- The face to which a robot's tools are screwed. Datum: its seat on the tool body behind it.
- Tool side, at +18 mm: ISO 9409-1-50-4-M6, with four M6 on a 50 mm circle from 0°, a 6 mm pin hole at 45°, a 63 mm spigot 5 mm high and a 31.5 mm recess 6 mm deep.
- Tool body: a boss 65.96 mm across ends at the datum. It has four holes for M5 screws on a 44 mm circle from 22.5°, and one for a 3 mm dowel at 230°.
- Round that boss lies a soft-mounted light ring, 77 mm outside, which this part must hold down at −5.5 mm.
- Load: 10 kg of payload plus 1.9 kg of torch and holder, swung about.
- 600 a year.

Two sets of blind threads share 18 mm of height: M6 10 mm deep from the front and M5 12 mm deep from behind. In line they would collide. Standing 22.5° apart they pass side by side with about 4 mm of metal between them, so the flange can stay short.

It is round and needs true, concentric fits, so it is turned from 6061 and then drilled, tapped and reamed from both sides. A 66 mm socket at the back centres it on the body's boss. The socket's rim reaches 5.5 mm back and traps the light ring. Because the flange seats on the boss, tightening the screws cannot crush that ring.

A 33 mm hollow from behind takes out weight and leaves a 4 mm floor under the recess. The neck is 75 mm across, with a 3 mm groove next to the rim. Black paint covers the outside; the fits are masked.

CAD program (FreeCAD, mm):

```python
"""Tool flange. z runs out toward the tool; the seat on the tool body, the brief's datum, lies at z = 32."""

import math

import FreeCAD as App
import Part
from FreeCAD import Vector

FIT = 0.02  # a side, off every turned pilot
LEAD = 0.5  # lead-in chamfer
PITCH = {2.5: 0.45, 3: 0.5, 4: 0.7, 5: 0.8, 6: 1, 8: 1.25, 12: 1.75, 20: 1.5}
PRESSED = -0.02
TOOL_RADIUS, TOOL_LENGTH, TOOL_BOSS, TOOL_WEB = 38.5, 19.5, 33, (25.5, 32)
LIGHT_WIDTH = 7
TOOL_SCREWS = 22
FLANGE_GROOVE, FLANGE_NECK, FLANGE_SHOULDER, FLANGE_FACE = (30, 33), 37.5, 45, 50
FLANGE_GROOVE_FLOOR = FLANGE_NECK - 1.5
FLANGE_HOLLOW = 16.5
ISO_SPIGOT, ISO_RECESS, ISO_CIRCLE, ISO_PIN = 31.5, 15.75, 25, 6  # ISO 9409-1-50-4-M6, radii and pin


def chamfered(corners):
    """The points of an outline; a corner given as (a, b, size) is chamfered."""
    points = []
    for k, (a, b, *size) in enumerate(corners):
        for other in (corners[k - 1], corners[(k + 1) % len(corners)]) if size else ():
            share = size[0] / math.dist((a, b), other[:2])
            points.append((a + (other[0] - a) * share, b + (other[1] - b) * share))
        if not size:
            points.append((a, b))
    return points


def turned(corners):
    """The solid of an outline; its points are (radius, z), revolved about z."""
    points = [Vector(r, 0, z) for r, z in chamfered(corners)]
    face = Part.Face(Part.makePolygon(points + points[:1]))
    return face.revolve(Vector(0, 0, 0), Vector(0, 0, 1), 360)


def polar(radius, angle, z=0.0):
    return Vector(radius * math.cos(math.radians(angle)), radius * math.sin(math.radians(angle)), z)


def spread(count, first=0.0):
    return [first + 360 * k / count for k in range(count)]


def on_face(radius, z, angles, looks=1):
    """Places on a bolt circle, in a face that looks along +z (1) or -z (-1)."""
    rotation = App.Rotation(Vector(1, 0, 0), 0 if looks > 0 else 180)
    return [App.Placement(polar(radius, a, z), rotation) for a in angles]


def blind_holes(places, d, depth, kind):
    """A pattern of like holes. Each place is a mouth, with its z out of the metal."""
    r = d / 2
    outline = [(0, 0.01), (r, 0.01)]
    if kind == "tap":
        pitch = PITCH[d]
        core = round(d - pitch, 2 if d < 3 else 1)
        drilled = depth + 2 * pitch  # depth of the drill's full diameter
        outline += [(r, -depth), (core / 2, -depth), (core / 2, -drilled), (0, -drilled - 0.3 * core)]
    else:  # "ream"
        drilled = depth + 0.6
        outline += [(r, -drilled), (0, -drilled - 0.6 * r)]
    drill = turned(outline)
    return [drill.transformed(place.toMatrix()) for place in places]


TOOL_SCREW_ANGLES = spread(4, 22.5)
TOOL_DOWEL_ANGLE = 230


def tool_flange_section():
    start, z_recess = TOOL_LENGTH + LIGHT_WIDTH, FLANGE_FACE - 6
    return [
        (0, z_recess - 4),
        (FLANGE_HOLLOW, z_recess - 4),
        (FLANGE_HOLLOW, TOOL_WEB[1], 0.3),
        (TOOL_BOSS, TOOL_WEB[1]),
        (TOOL_BOSS, start, LEAD),
        (TOOL_RADIUS, start),
        (TOOL_RADIUS, FLANGE_GROOVE[0], 0.3),
        (FLANGE_GROOVE_FLOOR, FLANGE_GROOVE[0]),
        (FLANGE_GROOVE_FLOOR, FLANGE_GROOVE[1]),
        (FLANGE_NECK, FLANGE_GROOVE[1]),
        (FLANGE_NECK, FLANGE_SHOULDER, LEAD),
        (ISO_SPIGOT - FIT, FLANGE_SHOULDER),
        (ISO_SPIGOT - FIT, FLANGE_FACE, LEAD),
        (ISO_RECESS, FLANGE_FACE, LEAD),
        (ISO_RECESS, z_recess),
        (0, z_recess),
    ]


def tool_flange_holes():
    return (
        blind_holes(on_face(ISO_CIRCLE, FLANGE_FACE, spread(4)), 6, 10, "tap")
        + blind_holes(on_face(ISO_CIRCLE, FLANGE_FACE, [45]), ISO_PIN, 6, "ream")
        + blind_holes(on_face(TOOL_SCREWS, TOOL_WEB[1], TOOL_SCREW_ANGLES, -1), 5, 12, "tap")
        + blind_holes(on_face(TOOL_SCREWS, TOOL_WEB[1], [TOOL_DOWEL_ANGLE], -1), 3 + PRESSED, 5, "ream")
    )


flange = turned(tool_flange_section())
for hole in tool_flange_holes():
    flange = flange.cut(hole)

result = flange
Part.show(result)
```
